This is the lower half of the case of a small battery drive worn on a limb frame. It closes for good, splash-tight, under a polycarbonate band with a kidney outline: arcs of 13 mm radius about (-20.5, -22) and 11 mm about (3, -24), a flat front at y = -35 and a 16 mm hollow at the back, measured from the strut's axis. The band has a melting ridge 0.3 mm high and a tongue 1.6 mm inside the outline. Below the rim hang a cell of 16.6 mm diameter at (-21, -20.3), down to 23.4 mm and on a foam pad; a motor of 12 mm at (0, -21.7), to 23.2 mm; and an upright 1 mm board with its front face at y = -30.5, to 24.7 mm. From below, the board has round-topped notches 1.4 mm wide and 2.7 mm deep at x = -12.1 and 4, where ribs may enter; it can rise 0.1 mm. These depths hold until the ridge melts, and its like on top of the band: then motor and board hang 0.6 mm deeper in the shell. Cell and board must not rattle. Charging and radio pass through the wall. 3,000 a year.

Radio and charging rule out metal, and the band is polycarbonate, so the shell is too: the two can be welded ultrasonically all round. At 3,000 a year a mould is justified.

It is a plain cup, 27 mm deep, parted at its rim. The walls are 1.5 mm with 0.6 degrees of draft. The outer bottom edge is rounded to 1 mm because it lies against clothing, and the inner one to 0.5 mm. The rim is flat and smooth, since the ridge is on the band.

Ribs of 1.2 mm rise from the floor and hold board and cell. Two have slots 1.2 mm wide for the board. One of these runs back past the cell, and with two short ribs on the cell's far side it cradles it on three sides. All draw straight out with the core.

Plain slots would leave the board 0.2 mm of play, and it could rattle. So a pointed crush rib in the front of each presses the board back. It tapers from the slot's end up to 20 mm below the rim, which leads the board in and lets the core draw. At the top of the board's notch, 22.6 mm below the rim after welding, it narrows the slot to 0.84 mm.

The slots end 23.2 mm below the rim, so after welding the ribs reach 2.1 mm into the board's notches, whose round tops have room for 2.4 mm at the ribs' corners. Slots that ended at 22.7 mm would make that reach 2.6 mm: even with the 0.1 mm that the board can rise, it would be pinched 0.1 mm before the seams close.

CAD program (build123d, mm):

```python
"""Lower shell. z runs along the strut, whose axis is at x = y = 0; the rim lies at z = 104, the underside at z = 77."""

import math
from build123d import *

BIG_LOBE, BIG_R, SMALL_LOBE, SMALL_R, WAIST_R = (-20.5, -22), 13, (3, -24), 11, 16
SHELL_BOTTOM = 77
BAND_Z = (104.3, 107)
WALL = 1.5
DRAFT = 0.6
SHELL_EDGE = 1
INSIDE_EDGE = 0.5
RIDGE_H = 0.3
RIM_Z = (BAND_Z[0] - RIDGE_H, BAND_Z[1] + RIDGE_H)  # the shells' rims stand on the ridges; welding melts these and closes each seam
GEAR_MODULE = 0.5
NUT_TEETH = 32
IDLER_TEETH = 21
PINION_TEETH = 12
PINION_SHIFT = 0.4
IDLER_Y = -GEAR_MODULE * (NUT_TEETH + IDLER_TEETH) / 2
MOTOR_Y = IDLER_Y - GEAR_MODULE * ((IDLER_TEETH + PINION_TEETH) / 2 + PINION_SHIFT)
MOTOR_D = 12
CELL_AT = (-21, -20.3)
CELL_D = 16.6
BOARD_Y = -30.5
BOARD_Z = 79.3
BOARD_W = 32
BOARD_T = 1
RIB_T = 1.2
RIB_TOP = 87
CRADLE_ANGLES = (120, 200)
LOWER_RIBS = (-12.1, 4)
SLOT_END = BOARD_Z + 1.5  # welding takes the ribs 0.6 mm further into the board's notches, which have room for 2.4
CRUSH_W, CRUSH_TOP, CRUSH_DRAFT = 0.74, 84, 4  # crush ribs in the board's slots


def kidney(z, inset=0):
    """The module's section: two lobes, a flat front, and a waist toward the strut."""
    big, small = Vector(BIG_LOBE), Vector(SMALL_LOBE)
    a, b, c = BIG_R + WAIST_R, SMALL_R + WAIST_R, (small - big).length
    waist = big + (small - big).normalized().rotate(Axis.Z, math.degrees(math.acos((a * a + c * c - b * b) / (2 * a * c)))) * a
    r1, r2, across, front = BIG_R - inset, SMALL_R - inset, Vector(1, 0), Vector(0, -1)
    p1, p2 = big + (waist - big).normalized() * r1, small + (waist - small).normalized() * r2
    with BuildSketch(Plane.XY.offset(z), mode=Mode.PRIVATE) as plan:
        with BuildLine():
            ThreePointArc(p1, big - across * r1, big + front * r1)
            Line(big + front * r1, small + front * r2)
            ThreePointArc(small + front * r2, small + across * r2, p2)
            RadiusArc(p2, p1, WAIST_R + inset)
        make_face()
    return plan.sketch


def drafted(sketch, height, draft=DRAFT):
    """A solid that narrows as it rises, or as it falls if the height is negative."""
    face = sketch.faces()[0]
    face = face if face.normal_at().Z * height > 0 else -face
    return Solid.extrude_taper(face, (0, 0, height), draft)


def bar(x, y, z, height, draft=DRAFT):
    """A drafted block over the spans x and y."""
    with BuildSketch(Plane.XY.offset(z), mode=Mode.PRIVATE) as plan:
        with Locations((sum(x) / 2, sum(y) / 2)):
            Rectangle(abs(x[1] - x[0]), abs(y[1] - y[0]))
    return drafted(plan.sketch, height, draft)


BOARD_SLOT = (BOARD_Y - 0.1, BOARD_Y + BOARD_T + 0.1)
FRONT = BIG_LOBE[1] - BIG_R

floor, depth = SHELL_BOTTOM + WALL, RIM_Z[0] - SHELL_BOTTOM
with BuildPart(mode=Mode.PRIVATE) as ribs:
    for x, back in zip(LOWER_RIBS, (0, MOTOR_Y - MOTOR_D / 2 - 0.6)):
        add(bar((x - RIB_T / 2, x + RIB_T / 2), (FRONT, back), floor, RIB_TOP - floor))
    add(bar((-BOARD_W, BOARD_W), BOARD_SLOT, SLOT_END, RIB_TOP - floor, -DRAFT), mode=Mode.SUBTRACT)
    crush_rib = bar((-CRUSH_W / 2, CRUSH_W / 2), (-CRUSH_W / 2, CRUSH_W / 2), SLOT_END, CRUSH_TOP - SLOT_END, CRUSH_DRAFT)
    with Locations(*[(x, BOARD_SLOT[0] - 0.1) for x in LOWER_RIBS]):  # each turns an edge to the board's front
        add(crush_rib, rotation=(0, 0, 45))
    with Locations(CELL_AT):
        for a in CRADLE_ANGLES:
            add(bar((CELL_D / 2 + 0.05, CELL_D), (-RIB_T / 2, RIB_T / 2), floor, RIB_TOP - floor), rotation=(0, 0, a))
    add(drafted(kidney(RIM_Z[0], WALL / 2), -depth), mode=Mode.INTERSECT)
with BuildPart(mode=Mode.PRIVATE) as room:
    add(drafted(kidney(RIM_Z[0], WALL), WALL - depth))
    fillet(room.edges().group_by(Axis.Z)[0], INSIDE_EDGE)
with BuildPart() as shell:
    add(drafted(kidney(RIM_Z[0]), -depth))
    fillet(shell.edges().group_by(Axis.Z)[0], SHELL_EDGE)
    add(room.part, mode=Mode.SUBTRACT)
    add(ribs.part)

result = shell.part
```
